A screw cap closes the top of the fuse carrier in a 35 kV outdoor cutout: it clamps the fuse link, latches the carrier shut and vents a heavy fault, after which it is thrown away. Take the top of the link's 19 mm button as datum: a soft copper vent disc, 22.3 mm across and 0.3 mm thick, lies on it, and an M24 x 1.5 male thread runs from 5 to 17 mm below, on a fitting whose shoulder is 20 mm below. A spring leaf presses down with 66 N round a 26 mm window 8.2 mm above the datum, and its stop tongue stands 14.2 mm behind the axis; a forward pull of 60 to 150 N on the carrier must free the cap. At about 150 bar under the button, through a 15 mm bore, the button must punch out the disc and fly clear. Crews fit the cap by hand; it serves in rain and at -30 to +40 C, leaning 22.5 degrees; 3,000 a year.

Since a heavy fault spends the cap, it should be cheap to replace: free-cutting brass, turned from bar and knurled for the fingers. Brass also lets the vent disc be soldered in.

The vent is 19.5 mm, so the 19 mm button can leave through it, while the disc keeps a 1.4 mm rim under the shoulder. Punching the disc takes π × 19 × 0.3 × 150 MPa = 2.7 kN. The thinnest wall that carries this, 1.8 mm at the thread relief, then sees 2,700 / 148 = 18 MPa.

The outside is 28 mm: wider than the leaf's 26 mm window, so that the leaf rests on it, and 0.2 mm clear of the tongue. The nose slopes at 30 degrees, so the leaf starts to ride off under a pull of 66 × tan 30 = 38 N at the cap, before friction. That alone is short of 60 N; dry brass on steel, with a friction coefficient of about 0.35, brings it to 66 × tan (30 + 19.3) = 77 N, which leaves room below 150 N. But 60 N takes a coefficient of at least 0.22, which a nose wet with rain or touched by grease cannot be trusted to give: at 0.15 only 66 × tan (30 + 8.5) = 52 N is left. So the nose as drawn misses the 60 N and must be steepened to 36 degrees, which gives 66 × tan (36 + 8.5) = 65 N at 0.15 and 66 × tan (36 + 19.3) = 95 N dry; the cap must then be 0.4 mm taller, to meet the leaf at the same height.

The vent is open to the rain. Three 2.5 mm cross-holes give six drains, with their sills just below the disc's top face.

The model, in CadQuery:

```python
"""Cap. z = 0 is its open lower end, 16.7 mm below the top of the link's button; the nose points to +z."""

from math import radians, tan
import cadquery as cq

THREAD_D = 24
THREAD_PITCH = 1.5
RELIEF_W = 3
CAP_D, CAP_H, CAP_DEPTH, CAP_RELIEF_D, CAP_THREAD, NOSE_D, NOSE = 28, 26.5, 17, 24.4, 12, 20.5, 30  # knurled, set by hand
VENT_D = 19.5
DISC_T = 0.3
DRAIN_D = 2.5
DRAINS = 3
NOSE_H = (CAP_D - NOSE_D) / 2 * tan(radians(NOSE))
DRAIN_Z = CAP_DEPTH - DISC_T / 2 + DRAIN_D / 2  # the sills lie under the disc's upper face

part = (
    cq.Workplane("XZ")
    .polyline([
        (THREAD_D / 2, 0),
        (CAP_D / 2, 0),
        (CAP_D / 2, CAP_H - NOSE_H),
        (NOSE_D / 2, CAP_H),
        (VENT_D / 2, CAP_H),
        (VENT_D / 2, CAP_DEPTH),
        ((THREAD_D - THREAD_PITCH) / 2, CAP_DEPTH),
        ((THREAD_D - THREAD_PITCH) / 2, CAP_THREAD + RELIEF_W),
        (CAP_RELIEF_D / 2, CAP_THREAD + RELIEF_W),
        (CAP_RELIEF_D / 2, CAP_THREAD),
        (THREAD_D / 2, CAP_THREAD),
    ])
    .close()
    .revolve(360, (0, 0, 0), (0, 1, 0))
)

drain = cq.Workplane("YZ", origin=(0, 0, DRAIN_Z)).circle(DRAIN_D / 2).extrude(CAP_D, both=True)
for a in range(90 // DRAINS, 180, 180 // DRAINS):
    part = part.cut(drain.rotate((0, 0, 0), (0, 0, 1), a))

result = part
```
